Grinding dust and spatter must be kept out of the bushes of a sliding shaft in a welding head. A felt ring does the wiping, and this part holds it on the housing's front face.

Positions are from the shaft's axis, X sideways and Y away from the pipe.

- The shaft is 15.96 mm thick and slides 17 mm.
- The felt ring is 16 × 20 × 2 mm and lies on the housing's face.
- The housing has two M2.5 threads, 6 mm deep, at X 11.9, Y 8.3 and at X −11.9, Y −8.3.
- A ring of 46.5 mm radius turns past, centred at Y −59.
- A 20 mm roller turns at X 21.5, Y −8.4.
- A flange on the shaft comes within 12 mm of the housing's face.
- The felt's friction is the only load.
- 150 a year.

Only the felt loads this cap, so the room round it sets its shape. A round body of 11.5 mm radius leaves 1.5 mm of wall round the 20 mm felt seat. It passes the turning ring by 1.0 mm and the roller by 1.6 mm. The two screw lugs are blended into the body by tangents, which stay within the same clearances.

The cap is 3.5 mm thick: a seat 2 mm deep for the felt and a 1.5 mm front wall to hold it in. The shaft hole is 16.5 mm, so the shaft never touches metal, while the wall still covers 1.75 mm of the felt's width. With the heads of M2.5 cap screws it stands 6 mm high, half of what the flange allows.

It is milled from 6061 aluminium, as the seat needs a flat floor and a thin wall, and left bare.

CAD program (FreeCAD, mm):

```python
"""Wiper cap. The origin is the turning ring's centre, so the shaft's axis stands at Y 59; the cap lies on the housing's face at z = 0, and Z points away from the housing."""

from math import acos, atan2, cos, hypot, pi, radians, sin

import FreeCAD as App
import Part
from FreeCAD import Vector


def polar(radius, angle, about=(0, 0)):
    """The point at that angle, clockwise from +Y."""
    return about[0] + radius * sin(radians(angle)), about[1] + radius * cos(radians(angle))


CLEARANCE = {2: 2.4, 2.5: 2.9, 3: 3.4, 4: 4.5, 5: 5.5, 6: 6.4}  # ISO 273
LEAD_IN = 0.3
WEAVE_AT = (0, 59)
SHAFT_D = 16
WIPER_T, WIPER_R, FELT = 3.5, 11.5, (20, 2)
WIPER_SCREWS = [polar(14.5, angle, WEAVE_AT) for angle in (55, 235)]


def belt(circles):
    """The outline of a belt laid anticlockwise round circles (x, y, radius)."""
    normals = [atan2(b[1] - a[1], b[0] - a[0]) - acos((a[2] - b[2]) / hypot(b[0] - a[0], b[1] - a[1])) for a, b in zip(circles, circles[1:] + circles[:1])]
    bends = []
    for (x, y, radius), start, end in zip(circles, normals[-1:] + normals, normals):
        turn = (end - start) % (2 * pi)
        bends.append([Vector(x + radius * cos(start + turn * f), y + radius * sin(start + turn * f), 0) for f in (0, 0.5, 1)])
    edges = []
    for (start, middle, end), following in zip(bends, bends[1:] + bends[:1]):
        edges.append(Part.Arc(start, middle, end).toShape())
        edges.append(Part.LineSegment(end, following[0]).toShape())
    return Part.Face(Part.Wire(edges))


centre = Vector(*WEAVE_AT, 0)
middle = (*WEAVE_AT, WIPER_R)
ends = [(*spot, 3.5) for spot in WIPER_SCREWS]
cap = belt([ends[0], middle, ends[1], middle]).extrude(Vector(0, 0, WIPER_T))

cap = cap.cut(Part.makeCylinder((SHAFT_D + 0.5) / 2, WIPER_T, centre))

# A flat-bottomed seat.
felt_d, felt_depth = FELT
cap = cap.cut(Part.makeCylinder(felt_d / 2, felt_depth, centre))
cap = cap.cut(Part.makeCone(felt_d / 2 + LEAD_IN, felt_d / 2, LEAD_IN, centre))

for spot in WIPER_SCREWS:
    cap = cap.cut(Part.makeCylinder(CLEARANCE[2.5] / 2, WIPER_T, Vector(*spot, 0)))

result = cap
Part.show(result)
```
